One portion at a time, this piece carries dry treats of 8 to 14 mm from a pile to a single 16.7 mm drop hole, and an owner lifts it out by hand to wash it. Measured from the fixed floor, it turns in a well 71 mm across with the hole 24.5 mm from the axis; a motor tower 16 x 14 mm stands in the middle up to 10 mm, two screw heads on it, 4.5 mm either side of the axis, reach 11.3 mm, a 3 mm D-shaft rises from it to 18 mm and is the only bearing, and a soft wiper's edge hangs over the hole at 14.4 mm. A home switch under the floor, 29 mm from the axis, needs a 4 x 2 mm magnet, the motor gives 0.08 N m at 10 rpm, and 20,000 a year are wanted.

Pocket size follows from the largest treat. At 16.5 mm across and 13.7 mm deep, a pocket takes one 14 mm treat below the wiper; small ones go several at a time. Six pockets fit round the 24.5 mm circle with about 8 mm between them below their ramps, so a portion is a sixth of a turn, or one second.

I mould it in acetal, which is stiff, slides well and stands washing. The underside is hollow and clears the tower. Each pocket widens slightly downward, so treats fall out freely, and has a 1.2 mm ramp at its top edge, so a treat caught there is lifted and not sheared.

The hub sits on the D-shaft, whose flat drives it. The bottom of its bore rests on the shaft's end and sets a 0.3 mm gap over the floor. A cone sheds treats from the middle, and three vanes on it stir the pile. The magnet sits under a staked lip, since it passes over the drop hole.

The rotor slips on its shaft, so that it can be lifted out by hand. With a tight bore of 2.96 mm, 0.04 mm of interference would press acetal of 2.8 GPa on the shaft with about 22 MPa; over 6 mm of length, with a friction of 0.15, that would take about 190 N to pull off. So the bore is 3.02 to 3.04 mm, with its flat 1.01 to 1.03 mm from the axis, and both are drawn in the middle of their limits. The wiper, 0.4 mm above the rotor, then keeps it on the shaft, and with up to 0.05 mm of play across the flat, at the rim it can lean by 0.29 mm at most, which the gap over the floor still allows.

CAD program (CadQuery, mm):

```python
"""Treat rotor. Origin on its axis, in its lower face. The floor of its bore rests on the shaft's end and sets the gap under it."""

import math
import cadquery as cq

DRAFT = math.tan(math.radians(0.6))
ROTOR_R = 35
ROTOR_H = 13.7
POCKETS = 6
POCKET_D = 16.5
POCKET_R = 24.5
POCKET_RAMP = 1.2
HOPPER_FLOOR = 247
ROTOR_Z = HOPPER_FLOOR + 2.3
TOWER_Z = 257
LIP = 0.5                                                                     # staked over a magnet


def rod(start, way, d, length, d_end=None):
    start, way = cq.Vector(*start), cq.Vector(*way)
    if d_end is None:
        return cq.Workplane(obj=cq.Solid.makeCylinder(d / 2, length, start, way))
    return cq.Workplane(obj=cq.Solid.makeCone(d / 2, d_end / 2, length, start, way))


def post(x, y, d, tip, root):
    """An upright boss or core pin, d across at its tip and drafted toward its root."""
    return rod((x, y, tip), (0, 0, root - tip), d, abs(root - tip), d + 2 * DRAFT * abs(root - tip))


def magnet_seat(x, y, face, way):
    """A pocket for a 4 x 2 magnet, under the lip that is heat-staked over it; way: +1 or -1, out of the face."""
    pocket = rod((x, y, face - way * LIP), (0, 0, -way), 4.05, 2)
    return pocket.union(rod((x, y, face - way * 2 * LIP), (0, 0, way), 4 - 2 * LIP, 2 * LIP + 0.1))


N20_SHAFT = 10
ROTOR_MAGNET = (-14.5, 25.1)
ROTOR_POCKETS = [(POCKET_R * math.sin(k * 2 * math.pi / POCKETS), -POCKET_R * math.cos(k * 2 * math.pi / POCKETS)) for k in range(POCKETS)]

hub, shaft_end = TOWER_Z + 3.7 - ROTOR_Z, TOWER_Z + N20_SHAFT - ROTOR_Z

hollow = post(0, 0, 2 * ROTOR_R - 3.4, ROTOR_H - 1.8, -1)
for x, y in ROTOR_POCKETS:
    hollow = hollow.cut(post(x, y, POCKET_D + 3, -2, ROTOR_H))
hollow = hollow.edges("%BSPLINE").fillet(0.8)
hollow = hollow.faces(">Z").edges().fillet(0.75)
hollow = (
    hollow.union(rod((0, 0, ROTOR_H - 2), (0, 0, 1), 24, 6.3, 8))
    .cut(post(0, 0, 8.2, hub, ROTOR_H + 8))
    .cut(post(*ROTOR_MAGNET, 6.6, -2, ROTOR_H))
)

rotor = post(0, 0, 2 * ROTOR_R - 0.2, ROTOR_H, 0).union(rod((0, 0, ROTOR_H), (0, 0, 1), 27, 6.3, 11))

# vanes that stir the pile
vane = (
    cq.Workplane("XZ")
    .polyline([(4, ROTOR_H), (11.5, ROTOR_H), (11, ROTOR_H + 5), (4, ROTOR_H + 6)])
    .close()
    .extrude(0.8, both=True)
)
for angle in (0, 120, 240):
    rotor = rotor.union(vane.rotate((0, 0, 0), (0, 0, 1), angle))

rotor = rotor.cut(hollow)
for x, y in ROTOR_POCKETS:
    rotor = rotor.cut(post(x, y, POCKET_D, ROTOR_H + 1, -1))
    rotor = rotor.cut(rod((x, y, ROTOR_H - POCKET_RAMP), (0, 0, 1), POCKET_D, POCKET_RAMP, POCKET_D + 2 * POCKET_RAMP))

# slips on the N20's 3 mm D-shaft: bore 3.02 to 3.04, flat 1.01 to 1.03 from the axis
bore = (
    cq.Workplane("XY", origin=(0, 0, hub))
    .placeSketch(cq.Sketch().circle(1.515).push([(0, 2.02)]).rect(4, 2, mode="s"))
    .extrude(shaft_end - hub)
)
rotor = rotor.cut(bore).cut(rod((0, 0, hub), (0, 0, 1), 3.8, 0.7, 1.8))

rotor = (
    rotor.cut(rod((*ROTOR_MAGNET, -1), (0, 0, 1), 7, LIP + 1))
    .cut(magnet_seat(*ROTOR_MAGNET, LIP, -1))   # staked, as it passes over the drop hole
    .cut(post(*ROTOR_MAGNET, 2.6, ROTOR_H - 1.8, 2))
)

result = rotor
```
